Keep rain out of a robot's electronics at the joint between its deck and its shell. The shell has a flat ledge of printed nylon round an opening of 274 x 548 mm with corners R25. The deck above it is a flat aluminium plate, 294 x 572 mm with corners R35, on the same centre.

The deck rests on the frame, not on the seal, so the gap between ledge and deck stays at 4 mm, give or take the tolerances of a printed shell. Twelve screws hold the deck, all well inside the opening. The joint is opened whenever the battery comes out, and the seal should survive that. It works from -10 to 40 °C, with water standing against its outer edge. The ledge must not be pushed down hard: it is only 3 mm thick. 25 a year.

A thin printed ledge calls for a soft seal, and a fixed gap with loose tolerances calls for a thick one. Closed-cell sponge does both and soaks up no water.

I make it 6 mm thick when free. The 4 mm gap presses it by a third, so half a millimetre of error either way still leaves it squeezed: by a quarter at 4.5 mm, by 42 % at 3.5.

It is one closed frame, laser-cut from sheet, so there is no butt joint to leak at a corner. Outside it measures 292 x 570 mm with corners R34, 1 mm inside the deck's edge. Inside it is 276 x 552 mm, which keeps it 1 mm off the opening at the sides and 2 mm at the ends. That leaves a band 8 mm wide along the sides and 9 mm at the ends. The screws lie inside the frame, so it needs no holes.

The part in build123d (millimetres):

```python
"""Deck gasket."""

from functools import cache
from build123d import *

WALL = 3
SHELF_Z, OPENING = 315, (274, 548, 25)  # ledge of the deck's gasket
DECK = (294, 572, 35)
SPONGE_T = 6


def face_up(z):
    return Plane.XY.offset(z)


@cache
def make_deck_gasket():
    """Sponge, drawn at its free thickness: the deck presses it down by a third."""
    with BuildPart() as gasket:
        with BuildSketch(face_up(SHELF_Z + WALL)):
            RectangleRounded(DECK[0] - 2, DECK[1] - 2, DECK[2] - 1)
            RectangleRounded(OPENING[0] + 2, OPENING[1] + 4, OPENING[2] + 1, mode=Mode.SUBTRACT)
        extrude(amount=SPONGE_T)
    return gasket.part


result = make_deck_gasket()
```
